- Sits between the glue body and the air cylinder of a dispensing valve, and keeps the two media apart.
- Datum: the valve axis, and the joint with the glue body at z 0. The cylinder's face is at z 9. Both neighbours are 26 mm square.
- A 7.94 mm rod slides through, stroke 2.5.
- The body has a 12 mm pocket with a rod seal whose top lies 2 mm below the joint; the seal must not creep up.
- A second rod seal, 8 x 12 x 4, belongs in this part, against air at up to 6 bar.
- The cylinder's mouth is 16.5 in bore. Cylinder and body must line up on the rod.
- Round that mouth the cylinder holds an O-ring, 16.5 x 1 in a recess 19 across, which seals on this part's face at z 9.
- Four M3 tie screws pass at ±8.5, ±8.5.
- The piston's 14.6 mm collar lands at z 11 with up to 121 N.
- A leak past either seal must show outside.
- 400 a year.

Alignment decides this part. Two spigots centre its neighbours: 16.45 mm in the cylinder and 11.95 mm in the body, each with 0.05 mm of play. Both are turned in one chucking with the bore and the seal pocket, so they share an axis. The square flats are milled afterwards.

The lower spigot is 2 mm long and so also holds the body's seal down. The upper one carries this part's own seal in a pocket 12 mm across and 4.5 mm deep, open at the top. A pocket of 4 mm is too shallow: the 4 mm seal fills it to the rim, so the landing collar meets the seal's lips with no clearance. The further 0.5 mm keeps them apart, and still leaves 2.7 mm above the weep hole. The 8.2 mm bore clears the rod, which leaves guiding to other parts.

The collar lands on the rim round the pocket, about 39 mm², so 121 N gives 3 MPa. Anodised 6061 bears that, and glue reaches it only if a seal fails. In that case a 2 mm weep hole between the seals leads glue or air out at the front.

The model, in CadQuery:

```python
"""Valve gland."""

import cadquery as cq

CLEAR = {3: 3.4, 4: 4.5, 5: 5.5, 6: 6.6, 8: 9}
VALVE_SIDE = 26
VALVE_BEVEL = 3
VALVE_TIES = [(x, y) for x in (-8.5, 8.5) for y in (-8.5, 8.5)]
GLAND_Z = 344
CYLINDER_Z = 353
ROD_SEAL = (12, 4)
GLAND_BORE, AIR_MOUTH, SPIGOT_H, SPIGOT_PLAY = 8.2, 16.5, 2, 0.05  # the gland's two spigots centre the cylinder on the body

height = CYLINDER_Z - GLAND_Z

part = (
    cq.Workplane("XY")
    .rect(VALVE_SIDE, VALVE_SIDE)
    .extrude(height)
    .edges("|Z")
    .chamfer(VALVE_BEVEL)
)
part = (
    part.faces(">Z")
    .workplane(origin=(0, 0, height))
    .circle((AIR_MOUTH - SPIGOT_PLAY) / 2)
    .extrude(SPIGOT_H)
)
part = (
    part.faces("<Z")
    .workplane(origin=(0, 0, 0))
    .circle((ROD_SEAL[0] - SPIGOT_PLAY) / 2)  # it also keeps the body's seal down
    .extrude(SPIGOT_H)
)
part = part.faces("<Z or >Z").edges().chamfer(0.25)

part = (
    part.faces(">Z")
    .workplane(origin=(0, 0, 0))
    .cboreHole(GLAND_BORE, ROD_SEAL[0], ROD_SEAL[1] + 0.5)  # sets the seal's lips below the rim, clear of the landing collar
    .faces(">Z")
    .edges(cq.selectors.RadiusNthSelector(0))
    .chamfer(0.4)
)
part = (
    part.copyWorkplane(cq.Workplane("XY", origin=(0, 0, height)))
    .pushPoints(VALVE_TIES)
    .hole(CLEAR[3], height)
)
part = (
    part.copyWorkplane(cq.Workplane("XZ", origin=(0, -VALVE_SIDE / 2, 2.8)))
    .pushPoints([(0, 0)])
    .hole(2, VALVE_SIDE / 2)  # weep hole between the two seals
)

result = part
```
